- Carries one corner of a floating quartz slider on the threaded stud of its air bearing.
- Datum: the stud's axis, with x pointing outward from the slider.
- Stud: M10 x 1. It sets the slider's level, and is locked from above by a nut on a 20 mm washer.
- Seats: two Invar blocks bonded to the quartz, 38 x 16 mm, centred at x = 11, y = ±37. Each has M4 threads at x = -2 and 16.
- Two mirror bars end beside the plate and overlap it in height. Their end faces run from (-27, ±43) to (-11, ±71).
- Hose fittings begin 56 mm to either side of the axis.
- Load: up to 68 N upward from the stud. It changes with the payload's weight and its place on the slider, and the slider must stay level within a few micrometres.
- Room at 19 to 21 °C; transport at 0 to 40 °C.
- 30 a year.

The plate is a short beam between two seats 74 mm apart, with the stud pushing up in the middle. Stiffness decides its thickness. At 8 mm it bends about 1.4 µm: 68 x 74³ / (48 x 141,000 x 2,944). At 4 mm it would be eight times that, and the slider would tilt whenever the payload is changed or set down elsewhere on it.

Invar suits the quartz under the seats. Over 74 mm and 20 K of transport it grows only about 1 µm more than the glass. Aluminium would grow 33 µm more than the glass, and each seat's bond would be sheared by half of that.

The inner edges slope at the angle of the mirrors' ends and stay 13 mm away from them; a square plate would run into the bars. The nose is rounded to 28 mm radius.

The M10 x 1 thread has eight turns in the plate. The four M4 heads sink 4.5 mm, which leaves 3.5 mm under them. At 30 a year the plate is milled in two holdings.

The part in OpenSCAD (millimetres):

```openscad
// Corner plate.

$fn = 96;

eps = 0.01;
TAN30 = tan(30);
CLEAR_M4 = 4.5;
COUNTERBORE_M4 = [8, 4.5];  // diameter, depth
BEARING_R = 168;
SLIDER_CORNER = 198;
SEAT_Y = 37;
SEAT_SCREWS = [-2, 16];
CORNER_T = 8;
CORNER_W = 90;
CORNER_NOSE_X = -11;
CORNER_NOSE_R = 28;
CORNER_FILLET_R = 8;
CORNER_SCREWS = [for (x = SEAT_SCREWS, s = [-1, 1]) [x, s * SEAT_Y]];
STUD_M = 10;

HERE = [[0, 0]];

end = SLIDER_CORNER - BEARING_R;
y = CORNER_W / 2;

// Holes from height z down to the given depth
module drilled(z, points, d, depth) {
    for (p = points)
        translate([p[0], p[1], z - depth])
            cylinder(d = d, h = depth + eps);
}

module counterbored(z, points, through) {
    drilled(z, points, CLEAR_M4, through);
    drilled(z, points, COUNTERBORE_M4[0], COUNTERBORE_M4[1]);
}

module outline() {
    // Round the inner corners where the nose meets the slanted sides
    offset(r = -CORNER_FILLET_R)
        offset(delta = CORNER_FILLET_R)
            union() {
                polygon([
                    [end, -y],
                    [end, y],
                    [CORNER_NOSE_X, y],
                    [CORNER_NOSE_X - y * TAN30, 0],
                    [CORNER_NOSE_X, -y]
                ]);
                translate([CORNER_NOSE_X, 0])
                    circle(r = CORNER_NOSE_R);
            }
}

difference() {
    linear_extrude(height = CORNER_T)
        outline();
    counterbored(CORNER_T, CORNER_SCREWS, CORNER_T + eps);
    drilled(CORNER_T, HERE, STUD_M, CORNER_T + eps);  // M10 x 1
}
```
